Two of these rings, one on each side of a bronze gear, let a fishing reel's gear slip smoothly on its shaft when a fish pulls. Each must pass 1.2 N m under a clamp of 500 N at most, between flat metal faces 22 mm across; on one side it lies in a 23 mm recess, a 7.96 mm shaft runs through it, and there is room for about 1.2 mm of thickness. Water and some grease may reach it, and 60,000 are used a year.

I use the full width of the faces: 22 mm outside, clear of the recess's wall, and an 8.2 mm bore that is free on the shaft. The mean friction radius is then 8.1 mm, and the coefficient needed is 1200 / (500 × 8.1) = 0.30. Dry leather gives about that and starts to slip without a jerk. The pressure is 500 N on 327 mm², or 1.5 MPa.

A plain ring 1 mm thick can be cut from hide on a steel-rule die, and it works either way up. It needs no key, since it may slip on either face.

The weakness is oil. Soaked leather grips little more than half as well, so the full torque is reached only if grease is kept off the washers.

The model, in FreeCAD:

```python
"""Friction washer."""

import FreeCAD as App
import Part
from FreeCAD import Vector

WASHER_D = 22
WASHER_BORE = 8.2
WASHER_T = 1

disc = Part.makeCylinder(WASHER_D / 2, WASHER_T)
bore = Part.makeCylinder(WASHER_BORE / 2, WASHER_T + 2, Vector(0, 0, -1))

result = disc.cut(bore)
Part.show(result)
```
